Three diodes and three thyristors share one return to the battery, and this part is that return. Coordinates are in mm on the top face of a circuit board; z is up.

The diodes, 6.4 in diameter, lie flush with the board at (3, 13), (3, 0) and (3, -13). The thyristors' cathode leads come in straight from -x at y = 10.5, -2.5 and -15.5. They end at x = 3, with their undersides at z = 0.8. The battery blade, 6.3 (along y) x 0.8, stands up through the board at (29, -32).

Stay clear of the gate leads, which end at x = -2, and of a 5.6 mm screw head at (0, -22). A metal cover lies at z = 3.8.

The bar carries 21 A to the battery without end, and up to 25 A between devices. It is soldered, then buried in resin. Yearly need: 200,000.

The cathode leads settle the thickness: 0.8 mm copper lets them lie on the bar unbent. ETP copper, blanked flat and tinned, solders to diodes, leads and board in one reflow.

The width is 7.5 mm. It covers the 6.4 mm diodes with 0.55 mm to spare on each side, and its edge stays 1.25 mm from the gate leads. The section is 6 mm², so 21 A gives 3.5 A/mm² and 25 A gives 4.2 A/mm².

The bar runs straight over the three diodes, bends at y = -15 and heads directly for the blade. On that line it passes the screw head with just under 1 mm of gap.

At the blade the bar widens into a 10 mm eye. The 6.9 x 1.1 mm slot would leave only 0.3 mm at one end in the plain strip; in the eye it leaves about 1.5 mm at both.

The part in OpenSCAD (millimetres):

```openscad
// Minus bar.

$fn = 96;

COPPER_T = 0.8;
COPPER_R = 1;
PHASE_PITCH = 13;
BAR_WIDTH = 7.5;
BAR_EYE = 10;
MINUS_X = 3;
MINUS_KNEE = -15;
SOCKET_X = 40.5;
SOCKET_Y = 21.7;
BLADE_PITCH = 10.3;
TAIL_X = -11.5;
TAIL_SLOT = [6.9, 1.1];  // length and width, round the blade

cell = [MINUS_X, PHASE_PITCH];
tail = [SOCKET_X + TAIL_X, -SOCKET_Y - BLADE_PITCH];
eps = 0.01;

// A band with round ends along a line of points.
module band(points, width) {
    for (i = [0 : len(points) - 2])
        hull() {
            translate(points[i]) circle(d = width);
            translate(points[i + 1]) circle(d = width);
        }
}

// A copper outline with its sharp inner corners rounded.
module smooth() {
    offset(r = -COPPER_R) offset(delta = COPPER_R) children();
}

// A bar that ends in an eye round its blade's tail.
module bar_outline(points) {
    smooth() {
        band(points, BAR_WIDTH);
        translate(points[len(points) - 1]) circle(d = BAR_EYE);
    }
}

module tail_slot() {
    hull()
        for (side = [-1, 1])
            translate([0, side * (TAIL_SLOT[0] - TAIL_SLOT[1]) / 2])
                circle(d = TAIL_SLOT[1]);
}

difference() {
    linear_extrude(COPPER_T)
        bar_outline([cell, [MINUS_X, MINUS_KNEE], tail]);
    translate([tail[0], tail[1], -eps])
        linear_extrude(COPPER_T + 2 * eps)
            tail_slot();
}
```
